Three soft vacuum tubes, each 6 mm across, cross the front of a wafer turret's deck, and something must hold them down there, because a lift plate sinks to 15 mm above the deck and would rub on any tube that bows upward. Measured from the turret's axis on the deck's top face, the tubes pass y = −71 at a slant, between x = −27 and 17, and must not be squeezed; a sensor bracket occupies the deck right of x = 26 and in front of y = −76. The deck has two M3 threads for the holder, at x = −35.5 and x = 27.5, both at y = −71. The only load is the tubes' own springiness, the place is clean air at 20 to 25 °C, the tubes should stay connected when the holder is removed, and 60 units are built a year.

A low bridge does this job: it keeps the tubes on the deck without clamping them. It is milled from 6061 flat bar and anodised, 72 mm long, 9 mm wide and 9.5 mm high, which leaves 5.5 mm below the lowered lift plate.

The window is 52 mm wide, so all three slanting tubes pass with room at both ends. It is 6.5 mm high, 0.5 mm more than a tube, so none is pinched and its vacuum passage stays open. The window is cut from below and is open on that side. The bar can thus be lifted off while the tubes stay on their fittings.

A 3 mm web remains over the tubes, which is ample for their light push. Each end has a solid foot 10 mm long with one M3 screw, whose head is sunk 3.2 mm. The rear of the sensor bracket is 0.5 mm away.

The part in CadQuery (millimetres):

```python
"""Tube bar. The origin is on the turret's axis, 50 below the deck's top face."""

import cadquery as cq

CLEARANCE = {3: 3.4}
COUNTERBORE = {3: 6.5}
DECK_Z = (37, 50)
TUBE_D = 6
TUBE_BAR, TUBE_WINDOW = ((-40, 32), (-75.5, -66.5), (DECK_Z[1], 59.5)), (-30, 22)
SCREW_D, SCREW_SUNK = 3, 3.2
TUBE_BAR_SCREWS = [(x, -71) for x in (-35.5, 27.5)]


def block(xs, ys, zs):
    return cq.Workplane("XY", origin=(xs[0], ys[0], zs[0])).box(
        xs[1] - xs[0], ys[1] - ys[0], zs[1] - zs[0], centered=False
    )


bar = block(*TUBE_BAR).cut(
    block(TUBE_WINDOW, TUBE_BAR[1], (DECK_Z[1], DECK_Z[1] + TUBE_D + 0.5))
)

# Clearance holes, with their counterbores.
result = (
    bar.faces(">Z")
    .workplane(origin=(0, 0, TUBE_BAR[2][1]))
    .pushPoints(TUBE_BAR_SCREWS)
    .cboreHole(CLEARANCE[SCREW_D], COUNTERBORE[SCREW_D], SCREW_SUNK)
)
```
